Under a pool cleaning robot, six soft blades guide dirt along the floor toward the suction mouths. All six are alike; that makes 180,000 a year.

Measured from the underside of the robot's floor:

- The pool floor is 15 mm below. The blade should come within 1 mm of it without dragging.
- A groove with walls 5 mm deep hangs from the robot's floor. It is 44.4 mm long, and 2.6 mm wide at its bottom, 2.7 mm at its mouth.
- In the bottom of the groove two slots, 8 by 2.5 mm, pass through the robot's floor, which is 3 mm thick. They are 20 mm apart, centre to centre.
- Above the floor there is at least 8 mm of room.

The blade goes in by hand from below, without screws or glue, and must stay in when it strikes a stone or the edge of a pool liner. Chlorinated water, 5 to 45 °C.

It has to bend at the bottom and hold at the top, so one rubbery piece gets two thicknesses. TPE can be injection moulded quickly, which counts at 180,000 a year.

The back is 44 mm long, 6 mm deep and 3 mm thick, so the groove squeezes it by 0.3 to 0.4 mm and it does not rattle. Below it a lip 1.4 mm thick reaches 14.5 mm down and ends 0.5 mm over the pool floor. Its 8.5 mm of free height folds over stones. The lip's lower corners have a 4 mm radius.

Two tails, 20 mm apart, go up through the slots. Each is tapered for threading, and has a barb 0.8 mm proud on both sides. The barbs' shoulders sit 3.1 mm up, just past the 3 mm floor. The barbed part ends 7 mm up. Alone, that is too short to grip and pull from inside: it fills the slot's 8 mm width only 2.2 mm from its end, and the floor is 3 mm thick, so it would jam with its end still 0.8 mm down in the slot. It is also 2.7 mm thick right to that end, 0.2 mm more than the slot. So each tail runs on into a pull end 5.6 mm wide, 2.2 mm thick and 8 mm long, which passes the slot freely. It stands 5 mm out of the floor before the tail jams, enough for flat-nosed pliers. The blades go in while the robot is still open from above. Once the barbs are through, the pull end is snipped off where the tail gets thicker; what stays ends 7 mm up, within the room above the floor. The mould parts in the blade's middle plane, with draft both ways.

The model, in FreeCAD:

```python
"""Floor blade. Lies flat: a thick back for the groove, two barbed tails that pull through the floor, and a thin lip toward -y."""

import math
import FreeCAD as App
import Part
from FreeCAD import Vector

DRAFT = 1
WALL = 3
SIDES = (1, -1)
SWEEP_L, SWEEP_T, SWEEP_H, SWEEP_LIP_T, BARB_X, BARB_W, BARB = 44, 3, 14.5, 1.4, 10, 8, 0.8
PULL_W, PULL_T, PULL_L = 5.6, 2.2, 8  # pull end of a tail, snipped off once the barbs are through


def slope(angle):
    return math.tan(math.radians(angle))


def symmetric(half):
    """The whole outline from its right half, anticlockwise."""
    return [*half, *[(-x, y) for x, y in reversed(half)]]


def oblong(x0, x1, y0, y1):
    return [(x0, y0), (x1, y0), (x1, y1), (x0, y1)]


def outline(corners, grow=0, z=0):
    """A closed wire through anticlockwise corners (x, y, radius), moved outward by grow."""
    points = [Vector(c[0], c[1], z) for c in corners]
    bends = []
    for k, corner in enumerate(corners):
        into = (points[k] - points[k - 1]).normalize()
        onward = (points[(k + 1) % len(points)] - points[k]).normalize()
        out = Vector(into.y + onward.y, -into.x - onward.x, 0) * (1 / (1 + into.dot(onward)))
        tip = points[k] + out * grow
        if len(corner) < 3:
            bends.append([tip])
            continue
        r, half = corner[2] + grow, math.acos(into.dot(onward)) / 2
        reach = r * math.tan(half)
        middle = tip + (onward - into).normalize() * (r * (1 / math.cos(half) - 1))
        bends.append([tip - into * reach, middle, tip + onward * reach])
    edges = []
    for bend, following in zip(bends, bends[1:] + bends[:1]):
        if len(bend) > 1:
            edges.append(Part.Arc(*bend).toShape())
        edges.append(Part.LineSegment(bend[-1], following[0]).toShape())
    return Part.Wire(edges)


def prism(*outlines):
    """A straight loft, whose flat sides are true planes."""
    sides = Part.makeLoft(list(outlines), True, True).Faces
    shell = Part.Shell([side if isinstance(side.Surface, Part.Cone) else Part.Face(side.OuterWire) for side in sides])
    shell.sewShape()
    return Part.makeSolid(shell)


def waisted(corners, low, high, draft=DRAFT, mid=0):
    """A prism that narrows both ways from a parting at height mid."""
    return prism(*[outline(corners, -abs(z - mid) * slope(draft), z) for z in (low, mid, high)])


blade = waisted(oblong(-SWEEP_L / 2, SWEEP_L / 2, -6, 0), -SWEEP_T / 2, SWEEP_T / 2)
lip = waisted([(-SWEEP_L / 2 + 0.5, -1), (-SWEEP_L / 2 + 0.5, -SWEEP_H, 4), (SWEEP_L / 2 - 0.5, -SWEEP_H, 4), (SWEEP_L / 2 - 0.5, -1)], -SWEEP_LIP_T / 2, SWEEP_LIP_T / 2)
blade = blade.fuse(lip)
tail = symmetric([(BARB_W / 2, -1), (BARB_W / 2, WALL + 0.1), (BARB_W / 2 + BARB, WALL + 0.1), (BARB_W / 2 - 1, WALL + 4)])
pull_end = oblong(-PULL_W / 2, PULL_W / 2, WALL + 3, WALL + 4 + PULL_L)  # rooted 1 mm deep in the tail
for s in SIDES:
    place = Vector(s * BARB_X, 0, 0)
    blade = blade.fuse(waisted(tail, -SWEEP_T / 2 + 0.15, SWEEP_T / 2 - 0.15).translated(place))
    blade = blade.fuse(waisted(pull_end, -PULL_T / 2, PULL_T / 2).translated(place))

result = blade.removeSplitter()
Part.show(result)
```
